To keep kerb blows out of a rover's gearbox, the rear wheel runs on its own 10 mm axle, and this part holds that axle's two ball bearings (10 x 22 x 6). It bolts to the outboard face of a steel plate with four M4, at 22 mm fore and aft and 7 mm up and down from the axis, where the heads of four M3 motor screws stand 1.65 mm proud on a 28 mm circle; a coupling 20 mm across turns inside it, with a set screw 20 mm from the plate that must be reached from outside, and the outer bearing ends 46 mm from the plate. The wheel's middle, 48 mm from the plate, takes 310 N upward, or 85 N sideways at the ground 67.5 mm below. Yearly need: six.

The part is a tube on a flange, powder-printed in PA12 with both seats bored. At six a year that needs no tooling.

The coupling fills the inner half, so the bearings share the outer 20 mm, with centres 14 apart. The drop puts 310 × 19 / 14 = 421 N on the outer one, or 3.2 MPa on its seat. The sideways case gives 5,740 / 14 = 410 N on each.

The tube is 33 mm outside with a 23 mm bore, which clears the coupling by 1.5 mm and lets the inner bearing in from the plate's side. Where the tube meets its flared root, the drop causes about 4 MPa.

The flange is 56 x 35 x 7. Four slots, 2.2 deep, fit over the motor's screw heads and so centre the part. A 6 mm side hole admits the key for the set screw.

The part in FreeCAD (millimetres):

```python
"""Bearing carrier. Its two bearings take the rear wheel's load and tilting moment off the gearbox.
The origin lies on the axle's axis, in the plate's outboard face; Z points outboard and Y down."""

import FreeCAD as App
import Part
from FreeCAD import Vector

HUB_OFFSET = 7
REAR_TRACK = 424
CLEAR = {3: 3.4, 4: 4.5, 5: 5.5, 8: 9}
BEARING_6900 = (10, 13.8, 22, 6)
SEAT_GRIP, SEAT_SHOULDER = 0.06, 1.5  # a seat in plastic is so much smaller than its bearing; its shoulder meets the outer ring only
SEAT_ROOM = 0.2  # the inner seat is so much deeper than its bearing, so that the axle's circlip behind that bearing does not load the balls when the nylon grows
HUB_BORE = 23
AXLE_NOSE = 9
REAR_JOURNAL = 20
REAR_SHOULDER_Y = REAR_TRACK / 2 + HUB_OFFSET - AXLE_NOSE
MOTOR_Y = 160
MOTOR_PCD = 28
MOTOR_SHAFT_L = 20
OLDHAM_L = 22
OLDHAM_HUB = 6.5
OLDHAM_Y = MOTOR_Y + MOTOR_SHAFT_L + 1 + OLDHAM_HUB - OLDHAM_L
REAR_SHANK = REAR_SHOULDER_Y - OLDHAM_Y - OLDHAM_L + OLDHAM_HUB
SET_SCREW_TURN = 60
BRACKET_T = 4
CARRIER_D, CARRIER_T, CARRIER_W, CARRIER_H = 33, 7, 56, 35
CARRIER_L = REAR_SHOULDER_Y - MOTOR_Y - BRACKET_T
CARRIER_HOLES = [(x, y) for x in (-22, 22) for y in (-7, 7)]
TRIPOD_D = 6.35
BUTTON_HEAD = {3: (5.7, 1.65, 2), 4: (7.6, 2.2, 2.5), 5: (9.5, 2.75, 3), TRIPOD_D: (11.1, 3.4, 4)}  # ISO 7380
ORIGIN, Z = Vector(0, 0, 0), Vector(0, 0, 1)


def turned(points):
    """A solid of revolution about Z from its half section, as (radius, height)."""
    outline = [Vector(r, 0, z) for r, z in points]
    return Part.Face(Part.makePolygon(outline + outline[:1])).revolve(ORIGIN, Z, 360)


def slot(x0, x1, r, depth):
    """A slot along X between two end centres, from the XY plane up."""
    a, b, c, d = Vector(x0, -r, 0), Vector(x1, -r, 0), Vector(x1, r, 0), Vector(x0, r, 0)
    outline = Part.Wire([
        Part.LineSegment(a, b).toShape(),
        Part.Arc(b, Vector(x1 + r, 0, 0), c).toShape(),
        Part.LineSegment(c, d).toShape(),
        Part.Arc(d, Vector(x0 - r, 0, 0), a).toShape(),
    ])
    return Part.Face(outline).extrude(Vector(0, 0, depth))


def bearing_bore(bearing, start, end, way_in):
    """Half section of a bore with a seat and a lead-in at each end, as (radius, length along it); from way_in a wide bore leads to the first seat."""
    r, shoulder, width = (bearing[2] - SEAT_GRIP) / 2, bearing[2] / 2 - SEAT_SHOULDER, bearing[3]
    side = [(r, 0.5), (r, width), (shoulder, width)]
    mouth = [(0, way_in), (HUB_BORE / 2 + 0.5, way_in), (HUB_BORE / 2, way_in + 0.5), (HUB_BORE / 2, start)]
    deeper = side[:1] + [(a, b + SEAT_ROOM) for a, b in side[1:]]
    return [*mouth, *[(a, start + b) for a, b in deeper], *[(a, end - b) for a, b in side[::-1]], (r + 0.5, end), (0, end)]


AFT = Vector(1, 0, 0)

carrier = Part.makeBox(CARRIER_W, CARRIER_H, CARRIER_T, Vector(-CARRIER_W / 2, -CARRIER_H / 2, 0))
carrier = carrier.makeFillet(8, [e for e in carrier.Edges if abs(e.Length - CARRIER_T) < 1e-6])
for x, y in CARRIER_HOLES:
    carrier = carrier.cut(Part.makeCylinder(CLEAR[4] / 2, CARRIER_T + 2, Vector(x, y, -1)))

body = turned([(0, CARRIER_T), (CARRIER_H / 2 - 0.2, CARRIER_T), (CARRIER_D / 2, 2 * CARRIER_T), (CARRIER_D / 2, CARRIER_L), (0, CARRIER_L)])
carrier = carrier.fuse(body).removeSplitter()
carrier = carrier.cut(turned(bearing_bore(BEARING_6900, CARRIER_L - REAR_JOURNAL, CARRIER_L, way_in=0)))

head_slot = slot(MOTOR_PCD / 2 - 5, MOTOR_PCD / 2, (BUTTON_HEAD[3][0] + 0.4) / 2, 2.2)
for angle in (45, 135, 225, 315):
    carrier = carrier.cut(head_slot.rotated(ORIGIN, Z, angle))  # the motor's screw heads centre and clock it

screw_way = App.Rotation(Z, SET_SCREW_TURN).multVec(AFT)
screw_at = Vector(0, 0, CARRIER_L - REAR_SHANK + OLDHAM_HUB / 2)
carrier = carrier.cut(Part.makeCylinder(6 / 2, CARRIER_H, screw_at, screw_way))  # the axle's set screw is reached through here

result = carrier
Part.show(result)
```
